A pipe for sampling oil hangs down beside a transformer's tank and ends in a hand-operated cock, which is screwed on and 38 mm across. Near its lower end it needs a support from the tank's wall.

- The pipe is steel, 26.9 mm across, and hangs upright with its axis 180 mm from the flat steel wall.
- The support passes behind the pipe, touching it. Only the fastening may pass in front.
- The pipe is fixed to a lid above it and is lifted off with that lid for service, so it must come free without cutting.
- Someone pulling at the cock loads the support with up to 250 N, level and in any direction.
- The support also earths the pipe to the tank.
- Outdoors, painted surroundings, 200 a year.

A length of flat bar, welded to the wall by its end, is all this needs. I saw it from 50 x 8 mm mild steel and set it on edge, with its broad face against the pipe.

Its weak direction is across the 8 mm. There 250 N at 180 mm make 45 N m. The section modulus is 50 x 8² / 6 = 533 mm³, so the stress at the wall is 84 MPa, about a third of yield, and the end moves by about 1 mm.

Two 11 mm holes, 40 mm apart and astride the pipe's axis, take a standard M10 U-bolt. The cock reaches 5.5 mm further back than the pipe and would catch under the bar as the lid is lifted. So draw off the oil, unscrew the cock and undo two nuts, and the pipe is free. The bar runs 40 mm past the axis, which leaves 14.5 mm of steel beyond the outer hole. Its whole length is 220 mm.

The bar is painted with the tank, but the pipe's seat is masked. The pipe must be bare there too, to make the earth connection. Grease both bare faces before the U-bolt is drawn up, or they rust and the connection is lost.

The part in OpenSCAD (millimetres):

```openscad
// Pipe stay. Reaches from the tank's wall to the suction pipe, which lies over the origin.

$fn = 96;

TANK_L = 1800;
SUCTION_DROP_X = 1080;
STAY_W = 50;
STAY_T = 8;
STAY_END = 40;
U_BOLT_D = 10;
U_BOLT_SPAN = 40;

eps = 0.1;

// A box. Each size is a pair of limits, or one number for a width about zero.
module block(xs, ys, zs) {
    spans = [for (s = [xs, ys, zs]) is_list(s) ? s : [-s / 2, s / 2]];
    translate([for (s = spans) s[0]])
        cube([for (s = spans) s[1] - s[0]]);
}

difference() {
    block([TANK_L / 2 - SUCTION_DROP_X, STAY_END], STAY_W, [-STAY_T, 0]);
    for (x = [-U_BOLT_SPAN / 2, U_BOLT_SPAN / 2])
        translate([x, 0, -STAY_T - eps])
            cylinder(h = STAY_T + 2 * eps, r = (U_BOLT_D + 1) / 2);
}
```
